Three servo motors stick out backward from a wall in a robot's upper arm, and this cover shields the top one from spray, dust and knocks. Measured from the roll axis and that wall, the top motor is 180 mm square, centred 75 mm above the axis, and reaches 367 mm back with its plugs, behind which the cables need 35 mm to bend; the arm's side wings have their inner faces 203 mm either side of the axis, each with a ledge 12 mm wide, 14.5 mm above it from 210 to 290 mm back, and a flat land 104 mm wide lies on top of the arm, 205 mm above the axis and free from 4 to 69 mm ahead of the wall. Fitters must take it off to reach the motors, and 30 are made a year.

The hood is half a round shell with a 201 mm radius about the roll axis, so it drops between the wings with 2 mm to spare on each side. Its 6 mm wall leaves about 15 mm to the motor flange's rounded corners. Behind the motor it slopes down and closes 500 mm from the wall, past plugs and cable bends.

That double curve would need several welded sheets. One sand casting in A356 does it, and light metal suits a piece that is lifted off for service.

The lower edges stand 0.5 mm over the ledges, which take the rear as soon as it sags. Raw sand castings of this size are out by up to 2 mm either way, so they would not keep that gap: edges and the tab's underside are therefore cast with 3 mm of stock and milled, the edges 190 mm below that underside and in one clamping with it. The program draws them as milled. The arm's designer is asked to give the ledges 3 mm of stock too, and to have them milled 190.5 mm below the land. The gap at the sides is at risk too: the edges lie 200.4 mm to either side of the axis, so with hood and wing each 2 mm out they would overlap by 1.4 mm. Wherever a wing's inner face stands closer than 203 mm beside the hood, the arm's designer is asked to have it ground back to that; a hood that is 2 mm out then still goes in, with 0.6 mm to spare. At the front a tab reaches over the wall onto the arm's land, where two M8 screws from above hold it, and nothing else has to be undone. A boss on top is tapped M8 for an eye bolt, to lift it by.

The part in OpenSCAD (millimetres):

```openscad
// Motor hood. The origin lies on the arm's elbow axis, with x forward and z up: the motors' wall is at x = -300, and the roll axis at z = 400.

$fn = 96;
eps = 0.01;

ROLL_Z = 400;  // the roll axis above the elbow
M8_D = 8;
M8_CLEAR = 9;

MOTOR_WALL_X = -300;
PORT_TOP = 605;
HOOD_LAND_Y = 52;
// Drawn as milled: the edges at HOOD_LOW and the tab's underside at PORT_TOP are cast with 3 mm of stock, and milled in one clamping
HOOD_T = 6;
HOOD_R = 201;
HOOD_LOW = 415;
HOOD_TOP = PORT_TOP + 8;
HOOD_FRONT = MOTOR_WALL_X - 2;
HOOD_KNEE = -620;
HOOD_REAR = -800;
HOOD_TAB = [MOTOR_WALL_X - 40, MOTOR_WALL_X + 56];
HOOD_TAB_R = 14;
HOOD_TAB_TAPER = 3;  // degrees
HOOD_SCREWS = [for (y = [-30, 30]) [MOTOR_WALL_X + 30, y]];
EYE_BOLT_X = -540;
EYE_BOSS_R = 22;
EYE_BOLT_DEPTH = HOOD_TOP - ROLL_Z - HOOD_R + HOOD_T + 1;

// The arc of radius r that rounds corner p between its neighbours a and b.
function rounded(a, p, b, r, steps = 16) =
    let (
        back = (a - p) / norm(a - p),
        ahead = (b - p) / norm(b - p),
        half = acos(back * ahead) / 2,
        inward = (back + ahead) / norm(back + ahead),
        along = (ahead - back) / norm(ahead - back),
        centre = p + inward * r / sin(half)
    )
    [for (i = [0 : steps])
        let (t = (90 - half) * (2 * i / steps - 1))
        centre + r * (along * sin(t) - inward * cos(t))];

// The hood, or its inside: half a round that carries the arm's tube on, and slopes down behind the motors.
module hood_shell(less = 0) {
    front = [HOOD_R - less, HOOD_FRONT + less];
    knee = [HOOD_R - less, HOOD_KNEE + less / 3];
    heel = [105 - less / 2, HOOD_REAR + 30 + less];
    rear = [0, HOOD_REAR + less];
    translate([0, 0, ROLL_Z])
        rotate([90, 0, 90])
            rotate_extrude(angle = 180, $fn = 240)
                polygon(concat(
                    [[0, front[1]], front],
                    rounded(front, knee, heel, 160 - less),
                    rounded(knee, heel, rear, 70 - less),
                    [rear]
                ));
}

module hood_tab() {
    h = 30;
    difference() {
        hull()
            for (x = [HOOD_TAB[0] + HOOD_TAB_R, HOOD_TAB[1] - HOOD_TAB_R],
                 y = [-1, 1] * (HOOD_LAND_Y - 6 - HOOD_TAB_R))
                translate([x, y, HOOD_TOP - h])
                    cylinder(h = h, r1 = HOOD_TAB_R, r2 = HOOD_TAB_R - h * tan(HOOD_TAB_TAPER));
        translate([HOOD_FRONT, -HOOD_R, ROLL_Z])
            cube([-HOOD_FRONT, 2 * HOOD_R, PORT_TOP - ROLL_Z]);
    }
}

module hood_skin() {
    hood_tab();
    translate([EYE_BOLT_X, 0, HOOD_TOP - 30])
        cylinder(h = 30, r1 = EYE_BOSS_R + 2, r2 = EYE_BOSS_R);
    difference() {
        hood_shell();
        translate([HOOD_REAR - 1, -HOOD_R - 1, ROLL_Z - 1])
            cube([HOOD_FRONT - HOOD_REAR + 2, 2 * HOOD_R + 2, HOOD_LOW - ROLL_Z + 1]);
    }
}

module drill(spot, d, depth) {
    translate([spot[0], spot[1], HOOD_TOP - depth])
        cylinder(h = depth + eps, d = d);
}

module motor_hood() {
    difference() {
        hood_skin();
        hood_shell(HOOD_T);
        for (spot = HOOD_SCREWS)
            drill(spot, M8_CLEAR, HOOD_TOP - PORT_TOP + eps);
        // A tapped hole to lift by, here for the eye bolt.
        drill([EYE_BOLT_X, 0], M8_D, EYE_BOLT_DEPTH);
    }
}

motor_hood();
```
